The hinged cover of a switch enclosure is 1.5 mm sheet with a 17 mm rim turned down outside the walls, and its free edge is held by a latch and an interlock catch some way apart. Someone prying at it may pull with 300 N. Design a part for the cover's underside that stops that edge from bowing.

Measure x from the switch shaft and y inward from the front wall's inner face. The latch comes up through a 40 x 11 mm slot in the cover at x = -240, y = 12.5. A 5 x 20 mm release slot, long in y, is at x = -100, y = 39.5. The catch has a foot spanning x = 192 to 312 and y = 52 to 87, held on two M6 studs at x = 204 and 300, y = 78.5. A sprung slide presses up at x = 0, y = 24. The cover must swing shut past the wall. 500 a year.

What matters is stiffness near the edge, between latch and catch. A 4 mm plate is (4 / 1.5)³ = 19 times as stiff as the cover sheet of the same width. It is laser cut from S355, welded under the cover and coated with it.

One piece runs 602 mm, from beyond the latch slot to just past the catch's foot, so both pulls and the slide's push go into the same plate. It is 28 mm wide at its latch end, where only the slot has to be framed, and widens to 91 mm so that the whole foot and both studs sit on it. Both of the cover's slots are repeated at the same size.

The front edge stands 2.5 mm inside the wall, so it clears as the cover swings down. A pull of 300 N is worst at the release slot, 140 mm from the latch and 292 mm from the foot. The section there, 37 x 4 mm, takes 28 Nm: about 290 MPa, below the 355 MPa yield. Midway between latch and foot, the same pull would bow the plate alone by 6 mm and the cover's rim alone by 4 mm. Together they bow just over 2 mm, and the rim still laps the wall by 13 mm.

The part in FreeCAD (millimetres):

```python
"""Cover stiffener. Spreads the pull of latch and catch along the cover's front edge.

The origin lies on the cover's underside, with the switch shaft at x = 226 and the front wall's inner face at y = -293.5; z points up, out of the enclosure.
"""

import FreeCAD as App
import Part
from FreeCAD import Vector

WIDTH = 590
SHEET = 1.5
INSIDE = WIDTH / 2 - SHEET
AXIS_X = 226
STIFFENER_T = 4
LATCH_X = -39
LATCH_Y = -279
LATCH_NOSE = 18
DEFEAT_AT = (126, -254)
CATCH_Y = -249
CATCH_X = 252
CATCH_FOOT = 120


def outline(*corners):
    """A plate with a closed outline; a third number rounds that corner."""
    points = [Vector(corner[0], corner[1], -STIFFENER_T) for corner in corners]
    wire = Part.makePolygon(points + points[:1])
    plate = Part.Face(wire).extrude(Vector(0, 0, STIFFENER_T))
    for x, y, *radius in corners:
        if radius:
            middle = Vector(x, y, -STIFFENER_T / 2)
            edges = [e for e in plate.Edges if e.CenterOfMass.distanceToPoint(middle) < 0.01]
            plate = plate.makeFillet(radius[0], edges)
    return plate


def window(at, length, width, radius=0.5):
    corner = Vector(at[0] - length / 2, at[1] - width / 2, -STIFFENER_T)
    box = Part.makeBox(length, width, STIFFENER_T, corner)
    upright = [e for e in box.Edges if e.BoundBox.ZLength > STIFFENER_T / 2]
    return box.makeFillet(radius, upright)


def cover_slots():
    return [
        window((LATCH_X + LATCH_NOSE + 7, LATCH_Y - 2), 40, 11),
        window(DEFEAT_AT, 5, 20, 2),
    ]


front, end = 2.5 - INSIDE, AXIS_X + CATCH_X + CATCH_FOOT / 2 + 4
stiffener = outline(
    (-60, front, 5),
    (end, front, 5),
    (end, CATCH_Y + 49, 5),
    (AXIS_X - 20, CATCH_Y + 49),
    (DEFEAT_AT[0], CATCH_Y + 15),
    (-60, front + 28, 5),
)
for slot in cover_slots():
    stiffener = stiffener.cut(slot)

result = stiffener
Part.show(result)
```
